Coloured lamps glow through the top of a cat toy. This part is the see-through cover above them, and the highest point of the toy. Heights are from the ground, radii from the upright axis.
- It passes up through a round opening of 45.5 mm radius in the outer shell.
- The shell holds it down at height 61.8 mm, outside that opening, and centres it at 48.2 mm radius.
- It stands on six radial ribs at height 60.3 mm, between radii 40.6 and 48.4 mm.
- Inside is a light-scattering cap, 43.3 mm in radius at its foot and 90 mm high at the axis.
- Nothing may stand above 105 mm.
- A cat presses on it with 50 N; the toy falls 0.5 m onto hard floors and travels by courier.
- It should darken the inside when the lamps are off.
- Yearly need: 100,000.

A clear cover that can be the first thing to hit the floor has to be tough, so it is polycarbonate, tinted violet. Acrylic or clear polystyrene would be cheaper but crack more easily. It is moulded in a polished cavity.

The wall is 1.8 mm and clears the inner cap by 0.2 mm. The top is 92 mm above the ground. Above the flange the outline is one smooth curve, with no corner to gather stress. Its side leans inward by about 1.4° at the foot, which lets it leave the mould.

A flange, 48 mm in radius and 1.5 mm thick, stands 2.7 mm out from the side. It is caught between shell and ribs, so the dome needs no screws or glue, and a push from above goes straight down into the ribs. The shell hides the flange, so the gate's mark goes there.

CAD program (CadQuery, mm):

```python
"""Dome."""

import cadquery as cq

TOP_Z = 92
DOME_R, DOME_CORNER_R, DOME_WEIGHT = 45.3, 44.5, 0.85
DOME_WALL = 1.8
FLANGE_R = 48
FLANGE_Z = 60.3
FLANGE_T = 1.5
CURVE_STEPS = 24


def dome_body(inset=0):
    foot, top = (DOME_R - inset, FLANGE_Z), (0, TOP_Z - inset)
    corner = (DOME_CORNER_R - inset, top[1])

    # points on the weighted quadratic Bezier from foot to top
    points = []
    for i in range(1, CURVE_STEPS + 1):
        t = i / CURVE_STEPS
        a, b, c = (1 - t) ** 2, 2 * t * (1 - t) * DOME_WEIGHT, t**2
        points.append(
            tuple((a * p + b * q + c * r) / (a + b + c) for p, q, r in zip(foot, corner, top))
        )

    return (
        cq.Workplane("XZ")
        .moveTo(0, FLANGE_Z)
        .lineTo(*foot)
        .spline(
            points,
            tangents=[(corner[0] - foot[0], corner[1] - foot[1]), (-1, 0)],
            includeCurrent=True,
        )
        .close()
        .revolve(360, (0, 0), (0, 1))
    )


result = (
    cq.Workplane("XY", origin=(0, 0, FLANGE_Z))
    .circle(FLANGE_R)
    .extrude(FLANGE_T)
    .union(dome_body())
    .cut(dome_body(DOME_WALL))
)
```
